Under the water plant of a cleaning machine lies a wide sheet-metal leak pan. Members across the base frame have to hold it up.

- Each spans between the frame's two side rails, which are 50 mm square and 1,860 mm apart face to face.
- Three lie side by side at 500 mm pitch. Their tops are level with the rails, and the pan lies flat on them.
- The pan is smaller than the frame's opening, so it rests on these members alone.
- Worst load on one member: 1,500 N in all, from the full water tank and pump on their skids, a prop under the drain box, and water standing in the pan.
- Leaks can wet it with water and detergent.
- 90 are needed a year.

I use plain 304 tube, 50 × 50 × 4 mm, sawn square to 1,860 mm and welded between the side rails. At 50 mm it is as deep as the rails, so it is level with them above and below.

The real load is spread out, but a harsher case is quick to check. All 1,500 N in the middle would give 1,500 × 1,860/4 = 700,000 N mm. With a section modulus of 9,500 mm³ the stress is 73 MPa, about a third of the yield of 304.

The tube has no holes. The pan is welded to it, so screws would only add places where the pan could leak. Without holes or a handed end, the three joists are the same part and go in either way round. Stainless steel needs no paint, which leaks would get under.

CAD program (CadQuery, mm):

```python
"""Joist."""

import cadquery as cq

WIDTH = 1980
SKIN = 10
IN_X = WIDTH / 2 - SKIN
TUBE = (50, 50, 4)
BAR = TUBE[0]
POST_X = IN_X - BAR / 2


def box_tube(length, section):
    """Rectangular tube along x, about its middle."""
    width, height, wall = section
    bore = (
        cq.Workplane("XY")
        .box(length, width - 2 * wall, height - 2 * wall)
        .edges("|X")
        .fillet(wall)
    )
    return (
        cq.Workplane("XY")
        .box(length, width, height)
        .edges("|X")
        .fillet(2 * wall)
        .cut(bore)
    )


def make_joist():
    return box_tube(2 * POST_X - BAR, TUBE)


result = make_joist()
```
